We need the apron that closes the front half of a mobile robot's base. Datum: floor level, middle of the base, front ahead.

- The base's outline is 562 mm wide and 720 long, with 125 mm corners. A hood with the same outline begins 167 mm above the floor.
- The chassis is an 8 mm plate at 100 to 108 mm. It has M4 threads in its side edges at 104 mm height, 110 and 215 mm ahead of the middle, in lands 556 mm apart.
- A similar apron covers the rear half and meets this one at the middle.
- A rubber safety edge, 28 to 70 mm above the floor, is glued round the outside. Its 3 mm lead goes in 146 mm left of centre, seen from the front, at 49 mm height.
- A steel angle, 280 mm wide, stands behind the front face, 357 mm ahead of the middle, and takes pushes on the edge.

Indoor use, with knocks from trolleys. 150 a year.

One strip can make the front, both corners and both sides: about 1,170 mm long and 137 high. A moulding of that size would need a large tool for 150 pieces a year. I laser-cut it from 3 mm 5052-H32, which takes rolling well, and roll the two 125 mm corners. With 3 mm the inner faces lie 556 mm apart, right on the chassis's lands, and the front face lies against the steel angle. There the sheet only spreads a push and needn't carry it.

It runs from 30 mm above the floor to the hood's edge at 167. Four 4.5 mm holes take the M4 screws, and a 7 mm hole lets the lead through with room for its bend.

Rolled lengths scatter, so each end stops 0.75 mm short of the middle, which leaves 1.5 mm between the two aprons. The rims are broken, because hands and shins meet them, and the skirt is powder-coated.

The model, in CadQuery:

```python
"""Front skirt."""

import cadquery as cq

METRIC = {2: (0.4, 2.4, 4.4, 3.8, 1.5), 2.5: (0.45, 2.9, 5, 4.5, 2), 3: (0.5, 3.4, 6, 5.5, 2.5), 4: (0.7, 4.5, 8, 7, 3),
          5: (0.8, 5.5, 9.5, 8.5, 4), 6: (1, 6.6, 11, 10, 5), 8: (1.25, 9, 14, 13, 6)}
BASE_W, BASE_L, BASE_R = 562, 720, 125
SKIRT_Z, SKIRT_TOP, SKIRT_T = 30, 167, 3
SKIRT_SEAM = 1.5  # between the two skirts, for what their rolled lengths scatter
SKIRT_SCREWS = (110, 215)  # from the middle, along each side
BUMPER_Z = 28
BUMPER_H = 42
EDGE_LEAD_X = -146
CHASSIS_Z = 100
CHASSIS_T = 8


def front_half(inset, reach):
    return (
        cq.Workplane("XY", origin=(0, inset - BASE_L / 2, SKIRT_Z))
        .box(BASE_W - 2 * inset, BASE_L / 2 - inset - reach, SKIRT_TOP - SKIRT_Z, centered=(True, False, False))
        .faces("<Y")
        .edges("|Z")
        .fillet(BASE_R - inset)
    )


skirt = front_half(0, SKIRT_SEAM / 2).cut(front_half(SKIRT_T, -1))

screw_holes = (
    cq.Workplane("YZ")
    .pushPoints([(-y, CHASSIS_Z + CHASSIS_T / 2) for y in SKIRT_SCREWS])
    .circle(METRIC[4][1] / 2)
    .extrude(BASE_W / 2 + 1, both=True)
)
lead_hole = (
    cq.Workplane("XZ", origin=(EDGE_LEAD_X, SKIRT_T + 1 - BASE_L / 2, BUMPER_Z + BUMPER_H / 2))
    .circle(7 / 2)
    .extrude(SKIRT_T + 2)
)

result = skirt.cut(screw_holes).cut(lead_hole)
```
